- Wheel for the track of a brick-built toy robot, used both driven and idling; 400,000 a year.
- Datum: the wheel's axis and the track's middle plane.
- Track: hinges 12.31 mm apart, ten links to a turn. Each hinge has a roller 3.4 mm across and 4.4 mm long on the middle plane.
- Link hooks stand either side of the roller, from 2.5 mm out, and should guide the track. Cheeks, 4.9 to 6.1 mm out, reach in to 15.5 mm from the axis. Link plates pass at 20.9 mm.
- Axle: cross shape, 4.7 mm over the tips, 1.8 mm arms. A spacer on it begins 8.05 mm inboard.
- Peak torque 0.22 N m.
- A turn on carpet can drag a link 1 mm aside; it must find its way back.
- Builders will want to pin other bricks (4.9 mm holes, 8 mm grid) to it.

Ten links of 12.31 mm put the hinges on a 19.9 mm radius, so the peak pull is 0.22 / 0.0199 = 11 N. That is light work for moulded ABS.

The teeth are a central ring, 40.4 mm across with ten notches, each 0.1 mm larger in radius than the roller. The ring is 4.4 mm thick, which leaves 0.3 mm to the hooks on each side. Its rim is bevelled 0.8 mm across on both faces, so a link up to 1.1 mm out of line is led back on.

A 29.4 mm drum on both sides stiffens the ring and passes 0.8 mm under the cheeks. The hub runs the full 15.8 mm, to steady the wheel on its axle, and stops short of the spacer. Between them is a 1.8 mm web with four windows and four pin holes, 8 mm from the axis. Everything is symmetrical about the middle plane, where the mould parts, so it needs no slides and either face can go outward.

Three pin holes would be 13.9 mm apart, off the 8 mm grid, so a beam could take only one pin and would swing on it. So there are four, a quarter turn apart, which puts opposite ones 16 mm apart. Their mouths lie 4 mm below the ends of drum and hub, where a beam comes to rest, so it needs long pins, which reach 16 mm out of the hole; ordinary ones enter it by only 4 mm. Long pins pass 4 mm beyond a single beam (16 - 4 - 8), which can slide that far before their lips catch it, so a thin beam, 4 mm thick, must go on the same pins to fill the gap.

The model, in build123d:

```python
"""Sprocket."""

import math
from functools import cache
from build123d import *

M = 8  # one module
BEAM_W = 7.4
BEAM_T = 7.8
HOLE_D, LAND, RECESS_D, RECESS_DEPTH = 4.9, 2.8, 6.2, 0.8
AXLE_D, AXLE_ARM = 4.7, 1.8
AXLE_PLAY, RIB_W = 0.1, 0.8  # a cross hole clears its axle all round, but for two ribs
GRIP = 0.03  # of those ribs on one pair of tips: they spring the ring oval, so that a hole slides at 3 to 10 N, with under 10 MPa in its wall
DRAFT = 0.6
WHEELBASE = 10 * M
LINKS, NOTCHES = 23, 10
RUN = (LINKS - NOTCHES) / 2  # links in a straight run
PITCH = WHEELBASE / RUN
PITCH_R = PITCH / 2 / math.sin(math.pi / NOTCHES)
ROLLER_D = 3.4
RING_D, RING_T, DRUM_D, DRUM_W = 40.4, 4.4, 29.4, 15.8
RING_BEVEL = (1.1, 0.8)  # on the ring's face, and across it: leads each tooth in between a link's hooks
SLOPE = math.tan(math.radians(DRAFT))


@cache
def cross(play=AXLE_PLAY, grips=True):
    """Section of a cross hole with its two gripping ribs; with no play and no grip, of an axle."""
    with BuildSketch() as section:
        Rectangle(M, AXLE_ARM + play)
        Rectangle(AXLE_ARM + play, M)
        Circle((AXLE_D + play) / 2, mode=Mode.INTERSECT)
        if grips:
            with BuildSketch(mode=Mode.SUBTRACT):
                Rectangle(RIB_W, M)
                Circle((AXLE_D - GRIP) / 2, mode=Mode.SUBTRACT)
    return section.sketch


@cache
def turned(*profile):
    """A body of revolution about z from its (radius, z) corners."""
    with BuildPart() as body:
        with BuildSketch(Plane.XZ):
            Polygon(*profile, align=None)
        revolve()
    return body.part


def pin_hole(thickness=BEAM_T):
    """Through hole along z: a land that grips in the middle, then draft, and a recess at each mouth."""
    floor = thickness / 2 - RECESS_DEPTH
    bore = [(HOLE_D / 2, LAND / 2), (HOLE_D / 2 + (floor - LAND / 2) * SLOPE, floor)] if floor > LAND / 2 else [(HOLE_D / 2, floor)]
    mouth = [*bore, (RECESS_D / 2 - 0.03, floor), (RECESS_D / 2 + 0.02, thickness / 2 + 0.5), (0, thickness / 2 + 0.5)]
    return turned(*[(r, -z) for r, z in mouth[::-1]], *mouth)


@cache
def cross_hole(below=M / 2, above=M / 2):
    """Cross hole along z for a straight pull: a land with the ribs about z = 0, and draft out to each mouth."""
    with BuildPart() as hole:
        extrude(cross(), amount=LAND / 2, both=True)
        for way, length in ((-1, below), (1, above)):
            if length > LAND / 2:
                extrude(Pos(0, 0, way * LAND / 2) * cross(grips=False), amount=way * (length - LAND / 2), taper=-DRAFT)
    return hole.part


def barrel(d=BEAM_W, length=BEAM_T):
    """Round body along z, drafted from its middle."""
    end = d / 2 - length / 2 * SLOPE
    return turned((0, -length / 2), (end, -length / 2), (d / 2, 0), (end, length / 2), (0, length / 2))


@cache
def make_sprocket():
    with BuildPart() as sprocket:
        with BuildSketch():
            Circle(RING_D / 2)
            with PolarLocations(PITCH_R, NOTCHES):
                Circle(ROLLER_D / 2 + 0.1, mode=Mode.SUBTRACT)
                Polygon((-0.9, -1.55), (1, -2.7), (1, 2.7), (-0.9, 1.55), align=None, mode=Mode.SUBTRACT)
        extrude(amount=RING_T / 2, both=True)
        for end in (0, -1):
            side = sprocket.faces().sort_by(Axis.Z)[end]
            chamfer(side.edges(), *RING_BEVEL, reference=side)
        add(barrel(DRUM_D, DRUM_W))
        inside = DRUM_D / 2 - 1.3
        for way in (1, -1):  # dish, with a ring rib round the windows
            dish = [(0, 0.9), (10.3, 0.9), (10.4, 3.6), (11.5, 3.6), (11.6, 0.9), (inside - 0.1, 0.9), (inside, M), (0, M)]
            add(turned(*[(r, way * z) for r, z in dish]), mode=Mode.SUBTRACT)
        with BuildSketch():
            Circle(9.8)
            Circle(5.2, mode=Mode.SUBTRACT)
            with PolarLocations(M, 4):
                Circle(4.6, mode=Mode.SUBTRACT)
        extrude(amount=1, both=True, taper=-3, mode=Mode.SUBTRACT)
        add(barrel(BEAM_W, DRUM_W))
        with PolarLocations(M, 4):  # opposite holes lie two modules apart, so that a beam takes both pins
            add(barrel(BEAM_W + 0.2))
            add(pin_hole(), mode=Mode.SUBTRACT)
        add(cross_hole(M, M), mode=Mode.SUBTRACT)
    return sprocket.part


result = make_sprocket()
```
